A steering coupling's yoke, rubber disc and stop plate are held together for life by two of these, 25 mm either side of the axis, which makes 60,000 a year. From the yoke's side the stack is an 11 mm steel boss with a 13 mm spot face, a 9.5 mm steel bush in the disc and a 3 mm steel plate, all with 6.5 mm holes; on the plate, a bend begins 7.3 mm from the hole's centre. At 200 Nm each takes up to 4 kN across its shank, in road salt.

Nothing here is ever undone, so a solid rivet does the work of a bolt, nut and locking device. It is cold headed from 23MnB4 wire and zinc-plated.

The 6.4 mm shank slips into the 6.5 mm holes. Shear is 4,000 / 32.2 = 124 MPa, even if friction in the clamped stack is ignored. The grip is 11 + 9.5 + 3 = 23.5 mm.

The head, 12 mm across and 3 mm high, fits the spot face. It takes about 10 mm of wire, some 1.5 diameters, which heads without buckling. At the other end, 6.6 mm of spare shank is upset into a tail 11 mm across and 2.5 mm high, which stays 1.8 mm clear of the plate's bend.

The model, in CadQuery:

```python
"""Long rivet."""

import cadquery as cq

boss_h = 11
disc_t = 9.5
rivet_d = 6.4
head_d = 12
head_h = 3
tail_d = 11
tail_h = 2.5
bridge_t = 3
long_grip = boss_h + disc_t + bridge_t

grip = long_grip
r = rivet_d / 2

# A section of (radius, z), revolved about z.
section = [
    (0, -grip - tail_h),
    (tail_d / 2 - 1.5, -grip - tail_h),
    (tail_d / 2, -grip - tail_h + 1),
    (tail_d / 2, -grip),
    (r, -grip),
    (r, 0),
    (head_d / 2, 0),
    (head_d / 2, head_h),
    (0, head_h),
]

result = (
    cq.Workplane("XZ")
    .polyline(section)
    .close()
    .revolve(360, (0, 0, 0), (0, 1, 0))
    .faces(">Z")
    .edges()
    .fillet(2)
)
```
